An oscillating knife cuts carton board. This part surrounds the blade, covers it when the tool is raised, and presses the board down beside the cut.

Datum: the lower end of the tool's bronze nose, heights measured upward.

- Nose: 26 mm in diameter and 25 long. The part slides on it.
- An M3 cap screw stands radially in the nose at +10. Its head, 5.5 in diameter and 3 high, guides the part and stops it at both ends.
- Blade tip: at -31 when lowest. The part's underside rests level with it and yields upward by 17.
- Blade holder: a 10 mm rod ending at -12.
- Spring: 20 outside, 17.6 inside, 28 long at rest, between nose and part; 9.5 to 23 N.
- A pulley lies at +53.
- It slides over board at 1 m/s and must not mark it.
- 120 a year.

It rubs on board below and on bronze inside, both dry, so it is acetal: slippery, and gentle on carton wherever its edges are rounded. At 120 a year it is turned from bar, and only the slot is milled.

The bore is 26.2, which gives 0.1 mm all round the nose. The outside of 31 leaves a 2.4 mm wall. The floor is 3 thick, which puts the spring's seat 28 below the nose. Its 12 mm mouth lets the 10 mm rod pass when the shoe is pushed fully up, and still leaves a seat under the 17.6 to 20 mm spring.

A slot on one side, 5.6 wide and 22.5 long, takes the 5.5 screw head: 22.5 - 5.5 = 17 mm of travel. The shoe is 48 high, so 4 mm of wall closes the slot at the top, and even fully up it stays well below the pulley.

A 3 mm radius round the bottom edge rides over the board's edges. The mouth's lower edge rubs on the board too, and a sharp one could score the board and catch the fresh cut behind the blade, so it has a 1 mm radius. That widens the mouth to 14 mm at the board only; the rod's way and the spring's seat lie above it.

The model, in OpenSCAD:

```openscad
/*
Glide shoe.

z = 0 is its underside, which rests 31 below the lower end of the nose. DECK_Z, TIP_Z, SHOE_Z and SHOE_SCREW_Z are heights above the machine's floor, with the tool raised.
*/

$fn = 96;

DECK_Z = 787;
MAT_T = 3;
LIFT = 60;
STROKE = 1;
NOSE_BODY = [26, 25];
TIP_Z = DECK_Z + MAT_T + LIFT;

// it covers the blade and holds the sheet down
SHOE_D = 31;
SHOE_Z = [TIP_Z - STROKE, 897];
SHOE_FLOOR = 3;
SHOE_MOUTH = 12;
SHOE_TRAVEL = 17;
SHOE_SCREW_Z = 890;

CAP_HEAD = 5.5;  // M3, ISO 4762

way = NOSE_BODY[0] / 2 + 0.1;
height = SHOE_Z[1] - SHOE_Z[0];
mouth_r = 1;
chamfer = 0.5;

// Points of a quarter circle, counterclockwise from angle start.
function quarter(middle, radius, start, steps = $fn / 4) =
    [for (k = [0 : steps]) middle + radius * [cos(start + 90 * k / steps), sin(start + 90 * k / steps)]];

// The head of a screw in the nose runs in it, and stops the shoe at both ends.
module shoe_slot() {
    width = CAP_HEAD + 0.1;
    reach = (SHOE_TRAVEL + CAP_HEAD - width) / 2;
    translate([0, SHOE_SCREW_Z - SHOE_TRAVEL / 2 - SHOE_Z[0]])
        hull()
            for (side = [-1, 1])
                translate([0, side * reach])
                    circle(d = width);
}

difference() {
    // both edges that slide on the board are rounded
    rotate_extrude()
        polygon(concat(
            quarter([SHOE_MOUTH / 2 + mouth_r, mouth_r], mouth_r, 180),
            quarter([SHOE_D / 2 - SHOE_FLOOR, SHOE_FLOOR], SHOE_FLOOR, 270),
            [
                [SHOE_D / 2, height - chamfer],
                [SHOE_D / 2 - chamfer, height],
                [way + chamfer, height],
                [way, height - chamfer],
                [way, SHOE_FLOOR],
                [SHOE_MOUTH / 2, SHOE_FLOOR]
            ]
        ));

    rotate([90, 0, 90])
        linear_extrude(SHOE_D)
            shoe_slot();
}
```
